- Link between a robot's shoulder and elbow joints, with the arm's wires inside.
- Datum: centre of the lower end face; the upper end face is parallel, 151 mm away on the same axis.
- Lower joint: 90 mm body with a 76 mm spigot, 7.5 mm long; ten dimples for M4 cone-point screws 3.6 mm from its shoulder; hole for a 3 mm dowel at 35 mm radius.
- Upper joint: 78 mm body with a 64 mm spigot, 7.5 mm long; eight such dimples at 3.6 mm; dowel hole at 29 mm, on the same side. Both holes lie midway between dimples.
- An O-ring of 1 mm cord lies at the root of each spigot.
- Rubber bands, 7.6 mm wide, cover the screws on seats of 87 and 75 mm.
- Load: 90 N m of bending when a brake catches.
- Splashes and wiping.
- 400 a year.

Bending of 90 N m over a short length calls for a tube, and the two spigots set its end diameters. Between them the arm narrows to a 67 mm waist. With a 5 mm wall the section modulus there is 14,000 mm³, so the stress is 6.4 MPa and the wall could hardly fail by load.

Just behind each mouth the tube is wider than the mouth itself, so no steel core could be drawn out. It is gravity die cast in A356 round a sand core, and both ends are turned.

Each end is a cuff 11 mm long with a socket 7.7 mm deep, 0.2 mm more than the spigot, so the outer faces meet first. The M4 threads lie 3.8 mm in, 0.2 mm beyond the dimples, and their cones pull the joint home. A 1.4 mm chamfer squeezes the O-ring. The band's seat is 8.2 mm long and 1.5 mm deep.

The part in OpenSCAD (millimetres):

```openscad
// Upper arm.

$fn = 180;
eps = 0.01;

UPPER_ARM = 246;

SHOULDER_R = 45;
SHOULDER_BRANCH_X = 50;
SHOULDER_LOCKS = 10;
ELBOW_R = 39;
ELBOW_BRANCH_X = 45;
ELBOW_LOCKS = 8;

DOWEL_TIGHT = 0.01;
POINT = 140;  // carbide drills
BAND_T = 1.5;
BAND_SEAT = 8.2;
BAND_CHAMFER = 0.3;
SPIGOT_IN = 7;
SPIGOT_WALL = 6;
SOCKET_L = 7.7;
SOCKET_CHAMFER = 1.4;
LOCK_M = 4;
LOCK_Z = 3.8;
DOWEL_D = 3;
DOWEL_DEEP = 3.5;
UPPER_L = UPPER_ARM - SHOULDER_BRANCH_X - ELBOW_BRANCH_X;
WAIST_R = 33.5;
WAIST_Z = 87;
CUFF = 11;
LINK_WALL = 5;
LINK_FLOOR = 15;
ROOM_FILLET = 3;
ARC_STEPS = 48;

function spigot_r(r) = r - SPIGOT_IN;
function hollow_r(r) = spigot_r(r) - SPIGOT_WALL;

// Points of the arc from a through b to c, less than half a turn.
function arc(a, b, c) =
    let (
        p = b - a,
        q = c - a,
        o = a + [q.y * (p * p) - p.y * (q * q), p.x * (q * q) - q.x * (p * p)] / (2 * cross(p, q)),
        u = a - o,
        v = c - o,
        turn = atan2(cross(u, v), u * v)
    )
    [for (k = [0 : ARC_STEPS])
        let (t = turn * k / ARC_STEPS)
        o + [u.x * cos(t) - u.y * sin(t), u.x * sin(t) + u.y * cos(t)]];

module drilled(d, depth) {
    rotate_extrude()
        polygon([[0, eps], [d / 2, eps], [d / 2, -depth], [0, -depth - d / 2 / tan(POINT / 2)]]);
}

// What is taken out for the female half: bore, tapped holes and dowel hole.
module socket_cut(r, locks) {
    s = spigot_r(r);
    rotate_extrude()
        polygon([
            [0, -eps], [s + SOCKET_CHAMFER + eps, -eps], [s, SOCKET_CHAMFER],
            [s, SOCKET_L], [0, SOCKET_L]
        ]);
    for (k = [0 : locks - 1])
        rotate([0, 0, (k + 0.5) * 360 / locks])
            translate([r - SPIGOT_IN - 1, 0, LOCK_Z])
                rotate([0, 90, 0])
                    cylinder(h = SPIGOT_IN + 1, d = LOCK_M);
    translate([SPIGOT_WALL / 2 - s, 0, SOCKET_L])
        rotate([180, 0, 0])
            drilled(DOWEL_D - 2 * DOWEL_TIGHT, DOWEL_DEEP);
}

// The end of a link, with the seat of its band.
function cuff(r) = [
    [0, 0],
    [r - BAND_T - BAND_CHAMFER, 0],
    [r - BAND_T, BAND_CHAMFER],
    [r - BAND_T, BAND_SEAT],
    [r, BAND_SEAT]
];

// The upper arm with its waist between the cuffs.
module waisted() {
    top = cuff(ELBOW_R);
    polygon(concat(
        cuff(SHOULDER_R),
        arc([SHOULDER_R, CUFF], [WAIST_R, WAIST_Z], [ELBOW_R, UPPER_L - CUFF]),
        [for (i = [len(top) - 1 : -1 : 0]) [top[i].x, UPPER_L - top[i].y]]
    ));
}

// The core of the upper arm, which narrows under the two sockets.
module upper_room() {
    low = hollow_r(SHOULDER_R);
    high = hollow_r(ELBOW_R);
    intersection() {
        offset(r = -ROOM_FILLET) offset(delta = ROOM_FILLET)
            offset(r = ROOM_FILLET) offset(delta = -ROOM_FILLET)
                polygon(concat(
                    arc([low + 5.3, LINK_FLOOR + 5],
                        [WAIST_R - LINK_WALL, WAIST_Z],
                        [high + 6.2, UPPER_L - LINK_FLOOR - 5]),
                    [
                        [high, UPPER_L - LINK_FLOOR], [high, UPPER_L],
                        [-2 * ROOM_FILLET, UPPER_L], [-2 * ROOM_FILLET, 0],
                        [low, 0], [low, LINK_FLOOR]
                    ]
                ));
        square([SHOULDER_R, UPPER_L]);
    }
}

module upper_arm() {
    difference() {
        rotate_extrude() waisted();
        socket_cut(SHOULDER_R, SHOULDER_LOCKS);
        translate([0, 0, UPPER_L])
            rotate([180, 0, 0])
                socket_cut(ELBOW_R, ELBOW_LOCKS);
        rotate_extrude() upper_room();
    }
}

upper_arm();
```
